A vacuum oven's door is held by one latch at mid-height and two hinges, yet its rubber cord must seal all along both upright edges before the pump starts. One rib per edge spreads these forces; both edges take the same part. Datum: the door's middle and the outer face of its 6 mm plate, stainless 304.
- Room: 390 to 401 mm from the middle, 700 mm high.
- The latch presses at mid-height with 2.1 kN, or 4.2 kN if overtightened. Its lever crosses 55.25 mm above the plate and is joined to the rib.
- Hinge arms cross 279 mm above and below the middle, 37.7 mm above the plate.
- Level ribs, 30 mm high at their ends, butt against it 198 mm above and below.
- The cord is squeezed 1.3 mm when latched.
- Up to 220 °C.
- 300 a year.

With one latch in the middle, a soft door edge would squeeze the cord there and leave it slack toward the corners. The rib makes the edge stiff enough to share the force.

It is a flat bar on edge, laser-cut from 4.76 mm stainless 304 and welded to the plate, 600 mm long. Over the middle 240 mm it is 55 mm high, which brings it within 0.25 mm of the latch's lever, close enough to weld.

If the latch's whole 2.1 kN spreads evenly over the rib, 3.5 N/mm, the ends lag by 3.5 x 300⁴ / (8 x 193 000 x 66 000) = 0.28 mm, slightly more with the taper. That is small against 1.3 mm of squeeze.

From there the height falls to 15 mm at the ends. It is still 37 mm at the level ribs, so it backs their full 30 mm, and about 20 mm at the hinge arms, so it passes below them.

Stress in the rib alone is 157 500 / 2400 = 66 MPa. Overtightening doubles it, which should be tested.

The part in CadQuery (millimetres):

```python
"""Door edge rib, across the ends of the level ribs. Drawn lying along x, with its foot on z = 0 and the origin at the middle of its length and thickness; on the door it stands upright, with that origin 392.38 from the door's middle."""

import cadquery as cq

EDGE_RIB_L, EDGE_RIB_H, EDGE_RIB_T, EDGE_RIB_TOP, TAIL_H = 600, 55, 4.76, 240, 15  # they spread the pull of latch and hinges

end, shoulder = EDGE_RIB_L / 2, EDGE_RIB_TOP / 2
rib = (
    cq.Workplane("XZ")
    .polyline([(-end, 0), (end, 0), (end, TAIL_H), (shoulder, EDGE_RIB_H), (-shoulder, EDGE_RIB_H), (-end, TAIL_H)])
    .close()
    .extrude(EDGE_RIB_T / 2, both=True)
)

result = rib
```
